- A sprung slide in the gripper's half of a coupling; it hooks into the robot's half and is pressed inward by hand to let go. Two a gripper, 2,000 a year.
- Datum: coupling axis and seam. r is the distance out from the axis, x runs across the latch.
- Pocket: 25.1 wide, 6 deep, from r = 9 outward, covered at the seam. The cover has an opening for the hook, 8.6 wide and 3.15 high, from r = 12.3 outward.
- Steel notch above the seam: 8.3 wide at r = 18.7, narrowing by 8 degrees a side, up to r = 27.5. The lip beside it starts at r = 21.5.
- Spring: 4 mm across, from r = 9, 3 mm under the seam; 12 N at 13 mm long, 3 N/mm.
- Fixed 3 mm pin at x = 7, r = 17, to stop the latch.
- Button on an M2.5 screw at r = 33.7.
- Switch pin at x = -4.5, r = 12, 0.75 mm proud of the pocket's floor: free when latched, pressed when drawn back.
- Load along the slide: about 50 N. The hook must take up wear.

The hook rubs at every swap and must keep its angle, so the latch is milled from 42CrMo4, hardened and nickel-plated.

The hook is 8 mm wide at its root, stands 2.9 mm over the seam and reaches r = 24.7. Its 8 degree flanks lock themselves once friction on flank and pocket wall exceeds about 0.07 each. Seating 1 mm deeper takes up 0.14 mm along the slide.

Drawn back 3.6 mm, the tip stands at r = 21.1 and clears the lip by 0.4. The slot round the stop pin is 3.3 wide and 7.64 long. It gives the pin 4.64 mm: the stroke, 1 mm for wear, and a little play.

The spring sits in a blind hole with a flat floor at r = 22, which gives it 13 mm when latched. A conical recess with a 30 degree slope at the inner end leaves the switch pin free at home and pushes it down as the latch moves in. The outer end steps down to 4 mm to carry the button.

CAD program (CadQuery, mm):

```python
"""Latch. Z is the coupling axis and z = 0 the seam; r runs along -Y."""

import math
import cadquery as cq

LIP_H = 3
HOOK_HALF = 4
HOOK_Y = (18.7, 24.7)
HOOK_TAPER = 8


def hook_plan(reach, play, r):
    """Outline of a hook that points to +Y, or of its notch. The flank on the side to which the gripper slides out (-X) bears; play widens the other."""
    half = HOOK_HALF - (reach - HOOK_Y[0]) * math.tan(math.radians(HOOK_TAPER))
    points = [(-HOOK_HALF, HOOK_Y[0]), (HOOK_HALF + play, HOOK_Y[0]), (half + play, reach), (-half, reach)]
    return cq.Sketch().polygon([*points, points[0]]).vertices(">Y").fillet(r).reset()


LATCH_HALF, LATCH_DEPTH, LATCH_TOP, LATCH_NOSE_H, LATCH_TRAVEL = 12.5, 6, -0.2, 4, 3.6  # the gripper's second latch is the same, turned half round the axis
LATCH_Y = (13, 36)
LATCH_STEP = 26
LATCH_PIN = (7, 17)
SPRING_SEAT = 22
SPRING_Z = -3
TAKE_UP = 1  # a hook may seat so much deeper or shallower, which takes up tolerance and wear
BUTTON_SCREW = 33.7
SWITCH_AT = (-3, -12)
SWITCH_PIN_X = -1.5
CAM_H, CAM_ANGLE, CAM_OFF = 1.1, 30, 2
HOOK_H = LIP_H - 0.1
CAM_AT, CAM_R = (SWITCH_AT[0] + SWITCH_PIN_X, CAM_OFF - LATCH_Y[0], -LATCH_DEPTH), CAM_OFF + CAM_H / math.tan(math.radians(CAM_ANGLE))
CAM_DEPTH = CAM_R * math.tan(math.radians(CAM_ANGLE))

latch = (
    cq.Workplane("XY", origin=(0, -LATCH_Y[1], -LATCH_DEPTH))
    .box(2 * LATCH_HALF, LATCH_Y[1] - LATCH_Y[0], LATCH_DEPTH + LATCH_TOP, centered=(True, False, False))
    .edges("|Z and >Y")
    .chamfer(1.5)
)
step = cq.Workplane("XY", origin=(0, -LATCH_Y[1], LATCH_NOSE_H - LATCH_DEPTH)).box(
    2 * LATCH_HALF, LATCH_Y[1] - LATCH_STEP, LATCH_DEPTH - LATCH_NOSE_H, centered=(True, False, False)
)
hook = (
    cq.Workplane("XY", origin=(0, 0, LATCH_TOP))
    .placeSketch(hook_plan(HOOK_Y[1], 0, 0.8))
    .extrude(HOOK_H - LATCH_TOP)
    .rotate((0, 0, 0), (0, 0, 1), 180)
)
slot = (
    cq.Workplane("XY", origin=(0, 0, -LATCH_DEPTH))
    .moveTo(LATCH_PIN[0], -LATCH_PIN[1] - (LATCH_TRAVEL - TAKE_UP) / 2)
    .slot2D(LATCH_TRAVEL + TAKE_UP + 3.04, 3.3, 90)  # its ends stop on the pin
    .extrude(LATCH_DEPTH)
)
cam = cq.Workplane(obj=cq.Solid.makeCone(CAM_R, 0, CAM_DEPTH, cq.Vector(*CAM_AT), cq.Vector(0, 0, 1)))  # the cam of the switch
spring_seat = (
    cq.Workplane("XZ", origin=(0, -LATCH_Y[0], SPRING_Z))
    .circle(4.3 / 2)
    .extrude(SPRING_SEAT - LATCH_Y[0])
)
button_screw = (
    cq.Workplane("XY", origin=(0, -BUTTON_SCREW, -LATCH_DEPTH))
    .circle(2.5 / 2)
    .extrude(LATCH_NOSE_H)
)

result = latch.cut(step).union(hook).cut(slot).cut(cam).cut(spring_seat).cut(button_screw)
```
